A switchgear truck rolls on four wheels, each on its own stub at the outside of a side sheet. Distances count from the sheet's outer face.

- The sheet is 3 mm thick, with a 10.2 mm hole.
- A loose spacer lies on it, 2.5 thick with a 14.2 bore.
- The wheel's hub is 14 long and has a lined bush of 14 mm bore. The hub's own bore is 16, and its outer face is flat to a diameter of 24.
- The tread's middle runs 12 mm out and carries up to 600 N.
- The wheel turns freely by hand and may not come off.
- Another wall stands 16 mm inside the datum.
- 1,600 a year.

One turned piece can be pin, shoulder and retaining head. I make it from hexagon bar of free-cutting steel, 17 across flats, so the head needs no milling and takes a spanner.

The journal is 13.9 in the 14 mm bush. It is 16.8 long: spacer and hub take 16.5, and 0.3 is left for the wheel to turn. Its shoulder seats on the sheet itself, so tightening cannot pinch the wheel.

An M10 thread goes through the sheet to a nut. It ends 15.5 mm in, just short of the inner wall. An 8 mm relief lets the shoulder seat flat. It is 2.5 long and stands clear of the hole, so its inner end lies 14.5 mm from the tread's middle. Without any help from the clamped shoulder, 600 N × 14.5 mm would bend that neck with 173 MPa, which the steel bears.

The head overlaps the hub's 16 mm bore only narrowly. That serves for the light side thrust of rolling by hand. Zinc keeps off rust.

The model, in OpenSCAD:

```openscad
// Axle. Its shoulder seats on the side sheet at z = 0; the wheel has 0.1 of play on it and 0.3 along it.

$fn = 96;
eps = 0.01;

WHEEL_W = 18;
WHEEL_DISH = 4;
AXLE_D = 14;
AXLE_HEAD = [17, 6];  // across flats, height
AXLE_THREAD_L = 15.5;
SPACER_T = 2.5;
AXLE_JOURNAL = AXLE_D - 0.1;
AXLE_L = SPACER_T + WHEEL_W - WHEEL_DISH + 0.3;
AXLE_RELIEF = [8, 2.5];  // diameter, length

// A hexagon about z with its corners chamfered at both ends.
module hexagon(flats, height) {
    corner = flats / 2 / cos(30);
    chamfer = (corner - flats / 2) * 0.8;
    intersection() {
        linear_extrude(height)
            circle(r = corner, $fn = 6);
        rotate_extrude()
            polygon([
                [0, 0],
                [flats / 2 - 0.1, 0],
                [corner + 0.1, chamfer],
                [corner + 0.1, height - chamfer],
                [flats / 2 - 0.1, height],
                [0, height]
            ]);
    }
}

journal = AXLE_JOURNAL / 2;
neck = AXLE_RELIEF[0];
relief = AXLE_RELIEF[1];

union() {
    // The journal runs eps into the head.
    rotate_extrude()
        polygon([
            [0, -AXLE_THREAD_L],
            [4, -AXLE_THREAD_L],
            [5, 1 - AXLE_THREAD_L],
            [5, -relief],
            [neck / 2, -relief],
            [neck / 2, 0],
            [journal - 0.3, 0],
            [journal, 0.3],
            [journal, AXLE_L + eps],
            [0, AXLE_L + eps]
        ]);
    translate([0, 0, AXLE_L])
        hexagon(AXLE_HEAD[0], AXLE_HEAD[1]);
}
```
